One piece serves twice in a walking toy: as the right foot, and upside down as the left elbow. That makes 200,000 a year. Its datum is where its upright part begins, in the middle plane; y is back, z up, in mm.

As a foot, it meets the table at about z = −25, y = 10, while the leg swings 12° each way, and takes 10 N at motor stall. The leg shell has a front groove with its floor at y = 5 and two slots, 2.9 wide and 2.6 deep, at z 0.5 to 4 and 18 to 24. As an elbow, it enters a shoulder socket of 2.8 × 3.8 at (3.5, −9.4), whose face lies 4.3 inboard of the foot's middle plane. It also takes the forearm's 9 × 2.4 blade at (0.2, 21.8). The blade's axis is 16° off square, and its long side leans 36° forward from z.

Both uses share one strut, so I start there. It is 2.9 mm thick, with two tongues on its back edge for the leg's slots. Near its free end a slanting slot takes the forearm's blade, with three crush ribs on each flank.

Below the strut is a hollow hood, 10 mm wide and open on its inboard side, with walls of a little over 1 mm. Its sole is a rounded edge between two faces that rise at more than 40°, so the leg can swing 12° each way without catching a toe or heel. A peg of 2.8 × 3.8 mm runs through the hood and out on the open side, for the shoulder.

With 10 N on the sole's outer edge, bending in both directions at the strut's root adds up to 10 × 7.1/9.4 + 10 × 5.8/6.2 = 17 MPa. ABS carries that, and the piece is moulded across its width.

The part in FreeCAD (millimetres):

```python
"""Foot right."""

import math
import FreeCAD as App
import Part
from FreeCAD import Vector


def box(u0, u1, v0, v1, r=0):
    return [(u0, v0, r), (u1, v0, r), (u1, v1, r), (u0, v1, r)]


def around(at, width, height, r=0):
    return box(at[0] - width / 2, at[0] + width / 2, at[1] - height / 2, at[1] + height / 2, r)


WALL = 1.2
RIB_DRAFT = 0.6
GRIP = 2.9
FIRM, RIB_R, SEAT_PLAY = 0.1, 0.4, 0.03  # interference on crush ribs and in friction hinges; a rib's radius; room beside it
LEAD = 0.3  # lead-in chamfer
SINK = 0.5  # how far a feature starts inside the wall that carries it
SIDES = (1, -1)
LEG_FLOOR = -17
LEG_BACK = -14.4
FOOT_AT = (-22, -27)  # on the leg
HOOD = [(-0.6, -0.2, 1.3), (-0.5, -16, 1.4), (9.9, -25, 1.2), (15.7, -19.3, 1.2), (3.2, -0.2, 1.3)]
HOOD_IN, HOOD_OUT, STRUT_T = -4.2, 5.8, GRIP
HOOD_SKIN = [(HOOD_IN, 0.05), (-STRUT_T / 2, 0), (4.1, 0.1), (HOOD_OUT, 1.1)]  # x, and how far the wall lies inside the outline
HOOD_ROOM = [(HOOD_IN, 1.1), (3.8, 1.25), (HOOD_OUT - WALL, 1.7)]
STRUT_BACK = LEG_FLOOR - FOOT_AT[0]
STRUT = [(0.6, -0.9), (1.3, 10.4, 2), (-6.5, 25.4, 0.4), (-3, 28.6, 0.4), (STRUT_BACK, 28.6), (STRUT_BACK, -3.6)]
STRUT_TONGUES = [(0.5, 4), (18, 24)]
STRUT_EYE_AT = (0.2, 21.8)
HOOD_PEG = around((3.5, -9.4), 2.8, 3.8, 0.4)
ELBOW_TURN = -8
FOREARM_SLOPE, FOREARM_ROLL, FOREARM_TOE = 46.5, 16, 2.5
BLADE = (9, 2.4)
BLADE_RIB_X = (-3, 0, 3)

X, Y, Z = Vector(1, 0, 0), Vector(0, 1, 0), Vector(0, 0, 1)


def sketch(corners, x, inset=0):
    """An outline as a wire, square to the x axis at that level and moved inward by inset."""
    spots = [complex(*c[:2]) for c in corners]
    sense = 1 if sum((a.conjugate() * b).imag for a, b in zip(spots, spots[1:] + spots[:1])) > 0 else -1
    stops = []
    for k, corner in enumerate(corners):
        before = spots[k] - spots[k - 1]
        after = spots[(k + 1) % len(spots)] - spots[k]
        before, after = before / abs(before), after / abs(after)
        bend = math.atan2((after / before).imag, (after / before).real)
        inward = 1j * sense * (before + after) / abs(before + after)
        tip = spots[k] + inward * inset / math.cos(bend / 2)
        convex = 1 if bend * sense > 0 else -1
        r = max(corner[2] - convex * inset, 0.1) if len(corner) > 2 and corner[2] else 0
        run = r * math.tan(abs(bend) / 2)
        middle = tip + convex * inward * r * (1 / math.cos(bend / 2) - 1)
        stops.append([Vector(x, p.real, p.imag) for p in (tip - before * run, middle, tip + after * run)])
    edges = []
    for (a, b, c), following in zip(stops, stops[1:] + stops[:1]):
        if (a - c).Length > 1e-6:
            edges.append(Part.Arc(a, b, c).toShape())
        if (c - following[0]).Length > 1e-6:
            edges.append(Part.LineSegment(c, following[0]).toShape())
    return Part.Wire(edges)


def lofted(corners, levels):
    return Part.makeLoft([sketch(corners, x, inset) for x, inset in levels], True, True)


def plate(corners):
    """A prism as thick as the strut."""
    return Part.Face(sketch(corners, -STRUT_T / 2)).extrude(Vector(STRUT_T, 0, 0))


def strut_eye():
    """The slanting seat of a forearm's blade, with three crush ribs on each flank. Each half of the mould forms one flank."""
    flank = BLADE[1] / 2 + RIB_R - FIRM / 2
    ribs = [Part.makeCylinder(RIB_R, 2 * GRIP, Vector(x, side * flank, -GRIP)) for x in BLADE_RIB_X for side in SIDES]
    length, width = BLADE[0] + 2 * SEAT_PLAY, BLADE[1] + 2 * SEAT_PLAY
    room = Part.makeBox(length, width, 2 * GRIP, Vector(-length / 2, -width / 2, -GRIP)).cut(ribs)
    elbow = App.Rotation(X, ELBOW_TURN) * App.Rotation(Y, 180)
    hanging = App.Rotation(Y, -90)
    forearm = App.Rotation(X, FOREARM_SLOPE - 90) * App.Rotation(Y, -FOREARM_TOE) * App.Rotation(Z, FOREARM_ROLL) * hanging
    seat = App.Placement(Vector(0, *STRUT_EYE_AT), elbow.inverted() * forearm)
    return room.transformed(seat.toMatrix())


def make_foot_left():
    foot = lofted(HOOD, HOOD_SKIN).fuse(plate(STRUT)).removeSplitter()
    foot = foot.cut(lofted(HOOD, HOOD_ROOM))
    for tongue in STRUT_TONGUES:
        foot = foot.fuse(plate(box(STRUT_BACK - SINK, LEG_BACK - FOOT_AT[0], *tongue, LEAD)))
    foot = foot.removeSplitter().cut(strut_eye())
    start = HOOD_OUT - WALL
    narrowing = (start - HOOD_IN) * math.tan(math.radians(RIB_DRAFT))
    foot = foot.fuse(lofted(HOOD_PEG, [(start, -LEAD), (HOOD_IN, narrowing - LEAD)]))
    # A plug without draft, with a lead-in at its end.
    end = HOOD_IN - GRIP
    foot = foot.fuse(lofted(HOOD_PEG, [(HOOD_IN, 0), (end + LEAD, 0), (end, LEAD / 2)]))
    return foot.removeSplitter()


result = make_foot_left().mirror(Vector(0, 0, 0), X)
Part.show(result)
```
